The steering arm of a pallet truck is hollow and split along its midplane into two equal pieces, joined for good. You design one of them.

Datum: tilt axis; z along the arm.
- z = 0: a 16 mm pin. The pivot's ears reach 28.5 mm off the midplane; the disc they stand on is 55 mm from the axis.
- z = 45: end stops square to the arm, 32 to 50 mm in front of and behind its midline. The arm's end must land on them.
- z = 250: an 8 mm pin for a 450 N gas spring. It lies inside the arm, with an eye 57.5 mm wide.
- z = 325 to 440: the handle's socket, 64 mm wide over both pieces. Its front and rear faces are 27 mm off the midline at 325 and 19.5 at 435. M5 screws enter both faces at z = 350 and 420, 14 mm off the midplane.

A person may pull with 300 N at z = 560. Cables run inside. 400 a year.

A tapered box that is closed all round is hard to fold from one sheet, since the last bend closes round the punch. Half of it is easy: a side wall with two flanges, two bends in all. Two such channels, welded edge to edge, make the arm.

The sheet is 3 mm mild steel. Leaning on an end stop puts 300 × 560 / 44.5 = 3.8 kN on the pin, and two walls of 3 mm bear it with 3,800 / (2 × 16 × 3) = 40 MPa. The walls also leave 58 mm inside for the spring's eye.

The flanges start at z = 45, 46 mm off the midline, where their ends meet the stops. They taper to 19.5 mm at z = 435, which fits the handle's socket. The two welds run down the middle of these faces, and the socket's mouth leaves them only 0.3 mm, so they are ground flush from z = 320 up. Only the side wall goes on to the pivot, as a round tongue of 39 mm radius that clears the disc by 16 mm.

The M5 threads are tapped in the flanges. Three millimetres give under four turns, but eight screws share the handle and its socket takes the bending. The pin holes are reamed through both halves after welding.

CAD program (FreeCAD, mm):

```python
"""Arm half. Two are welded face to face into the tapered arm."""

import math
import FreeCAD as App
import Part
from FreeCAD import Vector

SIDES = (-1, 1)  # rear, front
LEAD_IN = 0.5
ARM_W, ARM_T, ARM_Z, ARM_DEPTH = 64, 3, (45, 435), (46, 19.5)  # the steel arm runs on inside the handle
ARM_SLOPE = (ARM_DEPTH[0] - ARM_DEPTH[1]) / (ARM_Z[1] - ARM_Z[0])
STRUT_TOP = 250
NECK_SCREW_Y, NECK_SCREW_Z = 14, (350, 420)


def both_sides(*corners):
    """Corners on the +u side, then their mirror images on the way back."""
    return [*corners, *[(-u, v) for u, v in reversed(corners)]]


def flange_place(y, z, side):
    """A point on the tiller arm's front (1) or rear (-1) face, and the direction outward."""
    at = Vector(side * (ARM_DEPTH[0] - (z - ARM_Z[0]) * ARM_SLOPE), y, z)
    return at, Vector(side, 0, ARM_SLOPE).normalize()


def arm_half_body(inset):
    corners = both_sides(*[(depth - inset * math.hypot(1, ARM_SLOPE), z) for depth, z in zip(ARM_DEPTH, ARM_Z)])
    points = [Vector(x, 0, z) for x, z in corners]
    width = ARM_W / 2 - inset
    body = Part.Face(Part.makePolygon(points + points[:1])).extrude(Vector(0, width, 0))
    long_edges = [
        e for e in body.Edges
        if abs(e.CenterOfMass.y - width) < 1e-4 and e.Length > ARM_Z[1] - ARM_Z[0]
    ]
    return body.makeFillet(2 * ARM_T - inset, long_edges)


outside, room = arm_half_body(0), arm_half_body(ARM_T)
tongue = ARM_DEPTH[0] - 2 * ARM_T - 1
half = outside.cut(room)

y = ARM_W / 2
left, right = Vector(-tongue, y, 0), Vector(tongue, y, 0)
top_left, top_right = Vector(-tongue, y, ARM_Z[0]), Vector(tongue, y, ARM_Z[0])
profile = Part.Wire([
    Part.Arc(left, Vector(0, y, -tongue), right).toShape(),
    Part.LineSegment(right, top_right).toShape(),
    Part.LineSegment(top_right, top_left).toShape(),
    Part.LineSegment(top_left, left).toShape(),
])
half = half.fuse(Part.Face(profile).extrude(Vector(0, -ARM_T, 0))).removeSplitter()

for d, z in ((16, 0), (8, STRUT_TOP)):
    half = half.cut(Part.makeCylinder(d / 2, ARM_W, Vector(0, 0, z), Vector(0, 1, 0)))

for z in NECK_SCREW_Z:
    for s in SIDES:
        at, out = flange_place(NECK_SCREW_Y, z, s)
        half = half.cut(Part.makeCylinder(5 / 2, ARM_T + 1, at - out * (ARM_T + 1), out))
        half = half.cut(Part.makeCone(5 / 2, 5 / 2 + LEAD_IN, LEAD_IN, at - out * LEAD_IN, out))

result = half
Part.show(result)
```
